This is the right-hand lever that the user of an elliptical trainer pushes and pulls. It bolts to a rocking arm and is removed for packing.

Datum: the arm's pivot axis, on the centre line of the arm's upright spigot.
- Spigot: 28.7 mm outside, from 40 mm up (with a 32 mm shoulder there) to 108 mm.
- Two M8 carriage bolts go through from behind at 61 and 91 mm. Their 8 mm square necks lock in the spigot.
- The hand holds an upright portion 134 mm further out, from 330 to 596 mm up. A foam sleeve with a 31 mm bore stretches over it.
- A ball end with a 28.9 mm neck plugs the top. Its two 5.4 mm barbs snap in at front and back, 19 mm below the end.
- Load: 300 N forwards or backwards at 476 mm, reversing.
- Indoors, with sweat. 20,000 a year.

Spigot, foam and ball end all point to one tube: 32 x 1.5 mm mild steel, whose 29 mm bore slides over the spigot with 0.3 mm of play. It is bent on a mandrel, drilled and powder coated against sweat.

To move out by 134 mm the tube bends 50 degrees and back again. Both bends have a 64 mm radius, two diameters, and 115 mm of straight tube lies between them for the bender's clamp. The first bend starts at 150 mm, clear of the spigot and its bolts; the second ends at 322 mm, so the hand's portion is straight.

On the inner side the bolt holes are 11.5 mm, because the square necks measure about 11 mm across their corners; on the outer side 8.5 mm is enough. The brief has the bolts go through from behind, but there the holes would lie where forward and backward bending is greatest. At the upper bolt, if the tube carried the whole 115 N m without the spigot's help, the net section would see about 190 MPa, below the 235 MPa yield. So a single hard pull wouldn't bend it. But the load reverses, and plain mild steel bears only about 160 MPa of that without end. A hole's edge roughly doubles the stress, so even with the spigot's help the tube could crack at the upper bolt.

So both bolts are turned a quarter about the tube's axis and go through from the inner side. The tube's front and back stay whole and see about 110 MPa. The holes' edges lie at most 5.75 mm from the middle, where bending is about 40 MPa, or 80 MPa with the doubling. The hand's 134 mm offset also twists the tube with 40 N m. That is 19 MPa of shear, which a hole's edge raises about fourfold, to 77 MPa. Even added up, the two make 157 MPa, and they peak at different points of the edge.

The spigot's designer is asked to turn its two bolt holes a quarter as well, with the 8.5 mm square seats for the necks on the inner side. Both arms share that spigot, so the left lever's holes must turn likewise. A 6 mm cross hole near the top takes the ball's barbs.

CAD program (CadQuery, mm):

```python
"""Right handlebar."""

from math import cos, radians, sin, tan
import cadquery as cq

wall = 1.5
bolt_hole = 8.5
handle_d = 32
neck_seam = 40
handle_bolts = (61, 91)
handle_out, handle_knee, handle_angle, handle_top, handle_r = 134, 180, 50, 596, 64
pip_at = 19

side = -1

# A tube along straight lines between the corners, each bent to radius handle_r
angle = radians(handle_angle)
setback = handle_r * tan(angle / 2)
dy, dz = side * setback * sin(angle), setback * cos(angle)
y_top = side * handle_out
z_bend = handle_knee + handle_out / tan(angle)

path = (
    cq.Workplane("YZ")
    .moveTo(0, neck_seam)
    .lineTo(0, handle_knee - setback)
    .tangentArcPoint((dy, handle_knee + dz), relative=False)
    .lineTo(y_top - dy, z_bend - dz)
    .tangentArcPoint((y_top, z_bend + setback), relative=False)
    .lineTo(y_top, handle_top)
)

tube = (
    cq.Workplane("XY", origin=(0, 0, neck_seam))
    .transformed(rotate=(0, 0, 45))
    .circle(handle_d / 2)
    .circle(handle_d / 2 - wall)
    .sweep(path)
)

# Bolt holes in the sides, where the hand's push and pull bend the tube least; wider on the inner side, +Y
bolt_points = [(0, z) for z in handle_bolts]
head_holes = cq.Workplane("XZ").pushPoints(bolt_points).circle(11.5 / 2).extrude(-handle_d)
bolt_holes = cq.Workplane("XZ").pushPoints(bolt_points).circle(bolt_hole / 2).extrude(handle_d)

# Pip hole, through both walls
pip_hole = (
    cq.Workplane("YZ")
    .center(y_top, handle_top - pip_at)
    .circle(6 / 2)
    .extrude(handle_d, both=True)
)

result = tube.cut(head_holes).cut(bolt_holes).cut(pip_hole)
```
